Design one side rail of a sloping belt conveyor, for the 2,095 mm between two joints. Lengths run from its lower end, depths down from the belt's face. The outer face is flat, and everything bolts through it:

- M6 at depth 58: cross members, 30 mm to either side of 144, 739, 1,249 and 1,934.
- M6 at depths 30 and 90: lower joint, at 27.
- M6 at depths 50 and 72: drive plates, at 1,387, 1,564 and 1,664.
- M8 at depth 85: roller axles, at 59, 1,409 and 1,499.
- M8 at depths 32 and 88: upper joint, at 1,997 and 2,079.

Stay between depths 8 and 115, and within 40 mm inward. Guide posts stand on top, and legs about 820 mm apart hold it. It carries some 600 N, spread out, and an overhanging end section loads the upper joint with 110 N m. Dry hall; 100 a year.

With 23 holes to place and 100 pieces a year, a laser-cut and folded rail beats a rolled section that must be drilled. The cut places all the holes together.

It is a channel of 3 mm S235, 100 mm high from depth 10 to 110, with 35 mm flanges. They point inward, so the outer face stays flat for the drive plates and screw heads. The top flange gives the guide posts something to stand on.

Load is no problem. Even with all 600 N in the middle of one 820 mm span, the moment is 123 N m, and a section modulus of about 14,000 mm³ gives 9 MPa. The 110 N m at the upper joint gives another 8. Thickness is chosen for welding and handling.

M6 holes are 6.6 mm and M8 holes 9 mm, which lets the sections be aligned before tightening. The inner bend radius is 3 mm.

The part in CadQuery (millimetres):

```python
"""Upper frame near.

Places along the rail are given from the bend at the top of the slope, 14 mm beyond the rail's upper end, and so are negative: add 2109 for the length from its lower end.
The solid itself has its lower end at y = 0, its outer face at x = 0 and the belt's face at z = 0.
"""

import cadquery as cq

CLEARANCE = {3: 3.4, 4: 4.5, 5: 5.5, 6: 6.6, 8: 9, 10: 11, 12: 13.5, 16: 17.5, 20: 22}
FRAME_TOP = -10
FRAME_BOTTOM = -110
FRAME_FLANGE = 35
FRAME_THICK = 3
SPLICE = -2110
KNEE_GAP = 14
UPPER_RUN = (SPLICE + 1, -KNEE_GAP)
UPPER_MEMBERS = (-1965, -1370, -860, -175)
RETURN_DEPTH = -85
DRUM_AT = (-655, -255)
SNUB_SPREAD = 45
DRIVE_SCREWS = [(y, z) for y in (-722, -545, -445) for z in (-50, -72)]


def grid(xs, ys):
    return [(x, y) for x in xs for y in ys]


def channel(length, width, depth, t, r):
    """A folded channel, its back on x = 0 and its legs toward -x."""
    outside = (
        cq.Workplane("XY", origin=(-depth, 0, FRAME_BOTTOM))
        .box(depth, length, width, centered=False)
        .edges("|Y and >X")
        .fillet(r + t)
    )
    inside = (
        cq.Workplane("XY", origin=(-depth - t, -t, FRAME_BOTTOM + t))
        .box(depth, length + 2 * t, width - 2 * t, centered=False)
        .edges("|Y and >X")
        .fillet(r)
    )
    return outside.cut(inside)


SIDES = (1, -1)
SNUB_AXLES = [(DRUM_AT[0] + side * SNUB_SPREAD, RETURN_DEPTH) for side in SIDES]
SPLICE_AXLE = (SPLICE + 60, RETURN_DEPTH)
SPLICE_SPOTS = grid((SPLICE - 28, SPLICE + 28), (-30, -90))
KNEE_SLOPE_SPOTS = grid((-112, -30), (-32, -88))
MEMBER_SCREW_Z = -58
PAIR_PITCH = 60


def member_spots(members):
    return [(y + side * PAIR_PITCH / 2, MEMBER_SCREW_Z) for y in members for side in SIDES]


run = UPPER_RUN
small_screws = member_spots(UPPER_MEMBERS) + SPLICE_SPOTS[2:] + DRIVE_SCREWS
large_screws = [SPLICE_AXLE, *SNUB_AXLES, *KNEE_SLOPE_SPOTS]

frame = channel(run[1] - run[0], FRAME_TOP - FRAME_BOTTOM, FRAME_FLANGE, FRAME_THICK, FRAME_THICK)
for spots, size in ((small_screws, 6), (large_screws, 8)):
    holes = (
        cq.Workplane("YZ", origin=(0, -run[0], 0))
        .pushPoints(spots)
        .circle(CLEARANCE[size] / 2)
        .extrude(-FRAME_THICK)
    )
    frame = frame.cut(holes)

result = frame
```
